A flooring guillotine's knife ends its stroke in a replaceable strip set flush in the table. Design that strip.

- Groove: 5 mm deep, 19.4 mm wide at the floor and 16.4 mm at the top, with straight flanks. One flank is a removable bar, so the strip can go in sideways.
- The groove ends at two walls 362 mm apart.
- The knife's edge is 360 mm long and centred between the walls. It comes down 1 mm to the outfeed side of the groove's centre line and enters the strip by 0.2 mm.
- The board lies on the strip while up to 16 kN is pressed through it over 300 mm.
- The edge must not be blunted by landing.
- A hire shop should get more than one cutting line from each strip.
- Damp and dry rooms. 4,000 a year are needed for new tools.

The edge needs something soft and tough to land in, so the strip is PA6, extruded and sawn to length with no other work. Whether it lasts at 16 kN is still to be tested.

Its section follows the groove with 0.2 mm of play on each flank: 19 mm at the foot, 16 mm at the top, 5 mm high, with corners rounded 0.4 mm. The sloping flanks hold it down, so it needs no glue, which nylon takes badly, and no screws in the knife's way.

The section is symmetrical while the knife lands 1 mm off centre. Turned end for end, the strip offers a fresh line 2 mm from the old one.

Nylon grows as it takes up moisture. It is therefore cut after conditioning in room air, to 357 mm, which leaves 5 mm between the walls.

Damp rooms call for that much. There PA6 can take up some 4% more water and grow by about 1%, or 3.6 mm, which still leaves 1.4 mm. A strip of 360.5 mm would cover the whole edge, but in a damp room it would jam between the walls about 2 mm too long and could bow up out of flush. At 357 mm the knife's edge overhangs the centred strip by 1.5 mm at each end, where it meets only the open groove, and the 300 mm under load stay covered.

The part in OpenSCAD (millimetres):

```openscad
// Anvil strip.

$fn = 96;

HEAD_Y = 181;
STRIP_TOP = 16;
STRIP_FOOT = 19;
STRIP_H = 5;
ANVIL_L = 2 * HEAD_Y - 5;  // room for the nylon to grow in damp rooms

// The section of a plastic strip, or with play its groove.
module dovetail(foot, play = 0) {
    a = STRIP_FOOT / 2 + play;
    b = STRIP_TOP / 2 + play;
    polygon([[-a, foot], [a, foot], [b, foot + STRIP_H], [-b, foot + STRIP_H]]);
}

length = ANVIL_L;

rotate([90, 0, 0])
    linear_extrude(length, center = true)
        offset(r = 0.4) offset(delta = -0.4)
            dovetail(0);
```
